The vapour outlet of a laboratory evaporator joins a rectangular blower nozzle to the lab's round hose. Datum: the nozzle's axis at the outer face of the rear wall, distances outward positive.

- Blower nozzle: 56 x 33 mm outside, ends at -14 mm.
- A foam frame, 58 x 35 mm outside, 46 x 23 mm inside and 5 mm thick, seals on its end and must be squeezed to 3.5 mm.
- Wall: 1.5 mm steel with an opening of 63 x 40 mm, and M3 nuts at ±40 mm across and ±20 mm up.
- Hose: 50 mm bore, pushed on by hand, must not slip off by its own weight.
- No more than 60 mm outside the wall.
- Warm solvent vapour at about 5 mbar.
- 200 a year.

Rectangular inside, round outside and a seal pocket between: as one piece this would need a costly mould, and 200 a year don't repay it. Sintered PA12 gives it without tooling and stands up to most of these vapours.

A 62 x 39 mm sleeve passes the wall with 0.5 mm to spare all round. Its pocket, 58 x 35 mm, reaches 8 mm over the nozzle with 1 mm of play a side. The pocket's floor lies at -10.5 mm, which sets the foam to 3.5 mm. From there the passage is 46 x 23 mm, then 42 x 23 through the flange, and opens into a 45 mm bore.

The flange is 92 x 56 mm and 4 mm thick, with four 3.4 mm holes. The spigot is 50 mm across with a 2.5 mm wall and ends 50 mm out. A 52 mm ridge near its end holds the hose, and a taper beyond it leads the hose on.

CAD program (FreeCAD, mm):

```python
"""Exhaust port. The origin is the nozzle's axis at the wall's outer face; z runs outward, and the height lies along y."""

import FreeCAD as App
import Part
from FreeCAD import Vector

DEPTH = 390
BLOWER_AT, BLOWER_H, OUTLET_X, OUTLET_W, OUTLET_Y = (0, 312, 180), 33, -19, 56, 376  # places in the evaporator: x across, y to the rear, z up
EXHAUST_Z = BLOWER_AT[2] + BLOWER_H / 2
EXHAUST_SCREWS = [(OUTLET_X + a * 40, EXHAUST_Z + b * 20) for a in (-1, 1) for b in (-1, 1)]
EXHAUST_T, EXHAUST_GAP = 4, 3.5


def about(middle, size):
    return middle - size / 2, middle + size / 2


def block(xs, ys, zs, r=0):
    box = Part.makeBox(xs[1] - xs[0], ys[1] - ys[0], zs[1] - zs[0], Vector(xs[0], ys[0], zs[0]))
    if not r:
        return box
    # only the upright edges have their centres at mid-height
    upright = [e for e in box.Edges if abs(e.CenterOfMass.z - sum(zs) / 2) < 1e-4]
    return box.makeFillet(r, upright)


def pegs(points, d, length):
    return [Part.makeCylinder(d / 2, length, Vector(*p)) for p in points]


w, h, t, nose = OUTLET_W, BLOWER_H, EXHAUST_T, OUTLET_Y - DEPTH

body = block(about(0, 92), about(0, 56), (0, t), 5).multiFuse([
    block(about(0, w + 6), about(0, h + 6), (nose - 8, 0), 2),
    Part.makeCylinder(25, 42 - t, Vector(0, 0, t)),
    Part.makeCone(25, 26, 1, Vector(0, 0, 42)),
    Part.makeCone(26, 24.5, 7, Vector(0, 0, 43)),
]).removeSplitter()

cuts = [
    block(about(0, w + 2), about(0, h + 2), (nose - 8, nose + EXHAUST_GAP)),
    block(about(0, w - 10), about(0, h - 10), (nose, 0)),
    block(about(0, 42), about(0, h - 10), (0, t), 8),
]
cuts += pegs([(0, 0, t)], 45, 50 - t)
cuts += pegs([(x - OUTLET_X, z - EXHAUST_Z, 0) for x, z in EXHAUST_SCREWS], 3.4, t)
for tool in cuts:
    body = body.cut(tool)

result = body.removeSplitter()
Part.show(result)
```
